Each of the twelve stator slots in a 230 V servo motor holds two coils of different phases, and something must close the slot's mouth and keep the phases apart. The stack is 85 long. Measured from the motor's axis, the lined slot is clear from 50.2 out to a floor whose middle lies at 66.6; its lined sides run 7.45 from the centre planes of teeth 30 degrees apart. A lane 3 wide stays open between the finished coils. End supports reach 14 beyond the stack at both ends, and varnish fixes everything afterwards. The yearly need is 18,000.

Closing the mouth and parting the phases are jobs for one tee. The section is constant, so it is extruded in PBT-GF30 V0 and sawn to length, with no mould.

The head is 1.5 thick and up to 12.3 wide. Its sides follow the slot's taper, so the coils cannot push it inward through the mouth. Its inner corners are bevelled by 0.5, so they clear any rounding in the corners of the lining.

The web is 2 thick in the 3 mm lane, which leaves 0.5 each side for coils that bulge. It reaches 66.1 from the axis, just short of the lined floor, so the two phases cannot touch anywhere in the slot. At 109 long the wedge stands out 12 at each end and also parts the coils where they leave the iron, while staying inside the 14 of the end supports.

The part in FreeCAD (millimetres):

```python
"""Slot wedge. A tee: its head shuts the slot, and its web stands in the needle's lane between the two phases, out to their end turns."""

import math
import FreeCAD as App
import Part
from FreeCAD import Vector

LEAD_IN = 0.5
LAMINATION_T, LAMINATIONS = 0.5, 170
STACK_L = LAMINATION_T * LAMINATIONS
TEETH = 12
TOOTH_W = 13.5
SLOT_TOP = 49.5
SLOT_FLOOR = 65
HALF_SLOT = 180 / TEETH
LINER_T = 0.5
WEDGE_T, WEDGE_WEB, WEDGE_OVER = 1.5, 2, 12
STACK_PLAY = 0.2  # allowance in the slots for the stagger of the laminations


def lean(height, angle):
    return height * math.tan(math.radians(angle))


def slot_side(x, flank):
    """The point at x on the line that runs at flank from the middle of the next tooth."""
    return x, lean(x, HALF_SLOT) - flank / math.cos(math.radians(HALF_SLOT))


COIL_INSIDE = TOOTH_W / 2 + STACK_PLAY + LINER_T
COIL_FLOOR = SLOT_FLOOR - STACK_PLAY - LINER_T
WEDGE_AT = SLOT_TOP + STACK_PLAY + LINER_T
WEDGE_L = STACK_L + 2 * WEDGE_OVER
WEDGE_HALF = [(WEDGE_AT, slot_side(WEDGE_AT, COIL_INSIDE)[1] - LEAD_IN), slot_side(WEDGE_AT + LEAD_IN, COIL_INSIDE), slot_side(WEDGE_AT + WEDGE_T, COIL_INSIDE),
              (WEDGE_AT + WEDGE_T, WEDGE_WEB / 2), (COIL_FLOOR / math.cos(math.radians(HALF_SLOT)) - LEAD_IN, WEDGE_WEB / 2)]
WEDGE_SECTION = WEDGE_HALF + [(x, -y) for x, y in WEDGE_HALF[::-1]]

points = [Vector(x, y, 0) for x, y in WEDGE_SECTION]
wedge = Part.Face(Part.makePolygon(points + points[:1])).extrude(Vector(0, 0, WEDGE_L))

result = wedge
Part.show(result)
```
